This is one of the two side members of a lifting frame that hangs from two masts. Measure along the member from its middle.

It fits between two steel tubes, 50 mm wide and 100 high, whose facing sides are at ±525 mm, and is welded to both; their tops must be level with it. A strut, also 50 × 100, is welded to its inner side at the middle. On its top stand the hook bearings: at each end a pair of lugs, 45.5 mm wide overall, and at ±195 mm a 20 mm thick cylinder anchor, all welded on.

When a mould sticks, allow for 2.6 kN downward at each end, acting at ±475 mm. Take the strut as the only support. Keep it light, because the lift has little force to spare. Damp air; 40 a year.

Ends that must be level with 100 mm high neighbours fix the height. For the width, a 50 mm tube like theirs has no flat left for lugs 45.5 mm wide with a weld on each side. A 100 mm square tube has 82 mm of flat, so I take that, in S235.

Since weight counts, the wall is 5 mm. With the strut as only support the bending is 2.6 kN × 0.475 m = 1.2 kN m, about 22 MPa. A thicker wall would only add mass.

The tube is sawn to 1,050 mm, the distance between its neighbours, with square ends that are welded all round. That seals it, so there is a 6 mm hole in the lower wall at mid-length. It lets the hot air out while the last seam is closed, and any water afterwards.

The model, in build123d:

```python
"""Frame side, built along z from its middle, with its top toward +x. The hole's direction is given as the member lies in the frame, with Z up."""

from build123d import *

Z = Vector(0, 0, 1)
LIGHT_TUBE = (100, 100, 5, 9)
NARROW_TUBE = (50, 100, 5, 9)
NARROW = NARROW_TUBE[0]
VENT = 6  # vent of a tube that is welded shut
HOOK_FRAME = (1500, 1150)
CUT = Mode.SUBTRACT
ALONG_Y = Plane.ZX.location


def disc(diameter, z0, z1, mode=Mode.ADD):
    """Adds or cuts a cylinder from z0 to z1 at the current locations."""
    with Locations((0, 0, (z0 + z1) / 2)):
        Cylinder(diameter / 2, abs(z1 - z0), mode=mode)


def bore(diameter, points, z0, z1):
    with Locations(*points):
        disc(diameter, z0, z1, CUT)


def facing(origin, z, x=None):
    """A place whose z axis, and x axis if it matters, point the given ways."""
    return Plane(origin, x_dir=x, z_dir=z).location


size = LIGHT_TUBE
length = HOOK_FRAME[1] - 2 * NARROW
holes = [(VENT, -Z, (0, 0, 0))]
lies = ALONG_Y

width, height, wall, radius = size
with BuildPart() as piece:
    with BuildSketch():
        RectangleRounded(width, height, radius)
        RectangleRounded(width - 2 * wall, height - 2 * wall, radius - wall, mode=CUT)
    extrude(amount=length / 2, both=True)
    for diameter, way, spot in holes:
        place = lies.inverse() * facing(spot, way)
        face = (width if abs(place.z_axis.direction.X) > 0.5 else height) / 2
        bore(diameter, [place], face - wall, face)

result = piece.part
```
